A robot's shoulder motor drives its reducer through this gear, 1000 of which are needed a year; it runs in grease at up to 3960 rpm and takes 58 N m at peaks. From the motor's face, the shaft is 35 mm thick and 55 mm long, with a 10 × 8 × 32 mm key centred at 33 mm and an M8 thread in its end; a lip seal for a 50 mm track sits from 4.5 to 17 mm. The three driven gears, module 1.5 with 66 teeth, stand 63 mm from the axis and 120° apart, from 186 to 200 mm, behind a 34 mm bore that starts at 72 mm, and a wall closes the room at 205 mm.

The distances give 2 × 63 / 1.5 − 66 = 18 teeth. Their tips measure 30 mm, so the gear passes the 34 mm bore and comes out with the motor. The teeth are 18 mm long, 2 mm over the driven gears at each end.

Peak force per mesh is 58 / 0.0135 / 3 = 1430 N, or about 200 MPa at the tooth root and 1000 MPa on the flanks; the flanks call for case-hardened 16MnCr5. It is turned, hobbed, slotted for the key and hardened; then the bore and the seal's track are ground.

A 50 mm collar holds the 35 mm bore and keyway and gives the seal its track. It ends at 64 mm, short of the reducer. From there a 23 mm neck reaches the teeth, just under their root, so the hob runs out freely. One long M8 screw pulls the gear onto the shaft. Its head sits in a 14 mm bore inside the teeth, 34 mm deep, and the neck still sees only 28 MPa. Liquid gasket under the head keeps the grease out of the bore and keyway, which open on the motor's side of the seal.

The part in build123d (millimetres):

```python
"""Shoulder input gear. The motor's face lies on z = 0 and its shaft points toward -z, so distances from that face stand here as negative z."""

import math
from typing import NamedTuple
from build123d import *

EDGE = 0.5  # lead-in on turned edges
DRILLED = 12  # bores up to this size have none
BACKLASH = 0.05  # off each spur tooth. Flanks stay as cut and case-hardened, and are run in, in place of being ground


def facing(origin, out, x=None):
    """A frame at origin whose z points along out."""
    return Plane(origin, x_dir=x or ((0, 1, 0) if abs(out[0]) == 1 else (1, 0, 0)), z_dir=out).location


def up(z):
    return Pos(0, 0, z)


def spin(angle):
    return Rot(0, 0, angle)


ALONG_X = facing((0, 0, 0), (1, 0, 0))


def polar(radius, angle):
    return radius * math.cos(math.radians(angle)), radius * math.sin(math.radians(angle))


def circle_of(pcd, count, first=0):
    return tuple(polar(pcd / 2, first + 360 * k / count) for k in range(count))


def radial(z, angle, r):
    """A face on the outside of a cylinder about z."""
    return up(z) * spin(angle) * ALONG_X * up(r)


def fillets(points):
    """Each corner (x, y, radius) of an outline as the start, middle and end of its arc; a sharp corner as one point."""
    out = []
    for before, corner, after in zip([points[-1], *points[:-1]], points, [*points[1:], points[0]]):
        p = Vector(*corner[:2])
        if len(corner) < 3 or not corner[2]:
            out.append((p,))
            continue
        a, b = (Vector(*before[:2]) - p).normalized(), (Vector(*after[:2]) - p).normalized()
        half = math.acos(a.dot(b)) / 2
        leg = corner[2] / math.tan(half)
        out.append((p + a * leg, p + (a + b).normalized() * (corner[2] / math.sin(half) - corner[2]), p + b * leg))
    return out


def outline(points, at=Plane.XY):
    """A face through corners (x, y) or (x, y, radius)."""
    corners, edges = fillets(list(points)), []
    for corner, after in zip(corners, [*corners[1:], corners[0]]):
        if len(corner) == 3:
            edges.append(Edge.make_three_point_arc(*corner))
        if (corner[-1] - after[0]).length > 1e-6:
            edges.append(Edge.make_line(corner[-1], after[0]))
    return Face(Wire(edges)).moved(at.location if isinstance(at, Plane) else at)


def slab(points, z0, z1, at=Location()):
    return Solid.extrude(outline(points, up(z0)), (0, 0, z1 - z0)).moved(at)


def oblong(x0, x1, y0, y1, radius=0):
    return [(x0, y0, radius), (x1, y0, radius), (x1, y1, radius), (x0, y1, radius)]


def lands(z, *steps):
    """Points (diameter, z) of a stepped profile that starts at z; each step is (diameter, the z where it ends)."""
    return [point for (d, end), start in zip(steps, [z, *(s[1] for s in steps)]) for point in ((d, start), (d, end))]


def broken(points, way):
    """The profile with a lead-in on each square edge that looks toward an end. way: 1 outside, -1 inside."""
    out = []
    for k, (d, z) in enumerate(points):
        for end, rest in ((-1, points[:k]), (1, points[k + 1:])):
            land = points[k - end] if 0 <= k - end < len(points) else None
            step = rest[-1 if end < 0 else 0] if rest else (d - 10 * way, z)
            if d > (0 if way > 0 else DRILLED) and land and land[0] == d and abs(land[1] - z) > 1.4 and step[1] == z and way * (d - step[0]) > 2.8 and all(way * (d - other) > 0.1 for other, _ in rest):
                out += [(d - 2 * way * EDGE, z), (d, z - end * EDGE)][::-end]
                break
        else:
            out.append((d, z))
    return out


class Turned(NamedTuple):
    """Outside and inside of a turned piece, both with z rising; ground: the diameters that are ground after hardening."""
    outside: list
    inside: list = None
    ground: tuple = ()

    @property
    def profiles(self):
        return broken(self.outside, 1), broken(self.inside or lands(self.outside[0][1], (0, self.outside[-1][1])), -1)

    @property
    def section(self):
        outside, inside = self.profiles
        return outline([(d / 2, z) for d, z in [*outside, *inside[::-1]]], Plane.XZ)


class Teeth(NamedTuple):
    """Involute teeth of 20 degrees from z0 to z1; the first stands on +x."""
    module: float
    count: int
    z0: float
    z1: float

    @property
    def tip(self):
        return self.module * (self.count + 2)


def half_tooth(module, count, r, thinner):
    """Half the angle that a tooth fills at radius r."""
    pressure, base = math.radians(20), module * count / 2 * math.cos(math.radians(20))
    roll = math.acos(min(base / r, 1))
    return (math.pi / 2 - thinner / module) / count + math.tan(pressure) - pressure - math.tan(roll) + roll


def gear_face(teeth):
    m, count = teeth.module, teeth.count
    root, tip = m * (count / 2 - 1.25), m * (count / 2 + 1) + 0.05
    foot = max(root, m * count / 2 * math.cos(math.radians(20)))
    radii = [foot, (foot + tip) / 2, tip]
    edges = []
    for k in range(count):
        def at(r, side, k=k):
            return Vector(*polar(r, 360 * k / count + side * math.degrees(half_tooth(m, count, r, BACKLASH))), teeth.z0)
        for side in (-1, 1):
            edges.append(Edge.make_three_point_arc(*(at(r, side) for r in radii)))
            if foot > root:
                edges.append(Edge.make_line(at(root, side), at(foot, side)))
        edges += [Edge.make_line(at(tip, -1), at(tip, 1)), Edge.make_line(at(root, 1), at(root, -1, k + 1))]
    return Face(Wire(edges))


def hob(teeth):
    """Cuts the gaps in the blank that is being built."""
    ring = Face(Wire.make_circle(teeth.tip / 2 + 2, Plane((0, 0, teeth.z0))), [gear_face(teeth).outer_wire()])
    add(Solid.extrude(ring, (0, 0, teeth.z1 - teeth.z0)), mode=Mode.SUBTRACT)


class Key(NamedTuple):
    """A parallel key, DIN 6885 A, on the +x side of a shaft, its middle at z."""
    shaft: float
    width: float
    length: float
    z: float

    @property
    def sizes(self):
        """Height, depth in the shaft, depth in the hub."""
        return {4: (4, 2.5, 1.8), 5: (5, 3, 2.3), 6: (6, 3.5, 2.8), 8: (7, 4, 3.3), 10: (8, 5, 3.3)}[self.width]

    @property
    def place(self):
        return facing((self.shaft / 2 - self.sizes[1], 0, self.z), (1, 0, 0), (0, 0, 1))


def keyway(key, z0, z1):
    add(slab(oblong(0, key.shaft / 2 + key.sizes[2], -key.width / 2, key.width / 2), z0, z1), mode=Mode.SUBTRACT)


class Plug(NamedTuple):
    thread: float
    long: float


LARGE_PLUG = Plug(40, 70)


class Motor(NamedTuple):
    name: str
    square: float
    flange: float
    pilot: float
    pilot_high: float
    pcd: float
    screw: int
    stator_end: float
    brake_end: float
    length: float
    key: Key
    shaft: float
    end_thread: int
    kg: float
    plug: Plug = LARGE_PLUG
    encoder_turn: float = 50  # of its socket from the terminal box

    @property
    def spots(self):
        return circle_of(self.pcd, 4, 45)

    @property
    def bearings(self):
        """Bore, outside, and z of both faces, front and rear."""
        bore, outside, width = {35: (40, 80, 18), 24: (30, 62, 16), 19: (25, 52, 15)}[self.key.shaft]
        return (bore, outside, 6, 6 + width), (20, 47, self.stator_end - 16, self.stator_end - 2)

    @property
    def power_socket(self):
        return Pos((self.square + self.plug.thread) / 2 + 5, 0, self.stator_end - 30)

    @property
    def encoder_socket(self):
        return radial((self.brake_end + self.length) / 2, self.encoder_turn, ENCODER_D / 2 + 2)

    @property
    def keyway_end(self):
        return self.key.z - self.key.length / 2 - 1

    def socket(self, mouth):
        """Steps of a gear's bore on the shaft: a groove in which the keyway's tool runs out, and the seat."""
        return (self.key.shaft + 2 * self.key.sizes[2] + 2, self.keyway_end), (self.key.shaft, mouth)


ENCODER_D = 84
MOTOR_L = Motor("AC servomotor 200 V 3.7 kW, 23.5 N m, 28 A, 4000 rpm, with shaft seal, 24 V brake and absolute encoder", 176, 18, 114.3, 3, 200, 12, 155, 203, 233, Key(35, 10, 32, -33), 55, 8, 23)
SHOULDER_PINION_TEETH = Teeth(1.5, 18, -202, -184)
SHOULDER_PINION = Turned(lands(-202, (SHOULDER_PINION_TEETH.tip, -184), (23, -64), (50, -4)), lands(-202, (14, -168), (10, -55), *MOTOR_L.socket(-4)), (50, 35))
shape = SHOULDER_PINION
teeth = SHOULDER_PINION_TEETH
motor = MOTOR_L

with BuildPart() as gear:
    revolve(shape.section, Axis.Z)
    hob(teeth)
    keyway(motor.key, motor.keyway_end, 0)

result = gear.part
```
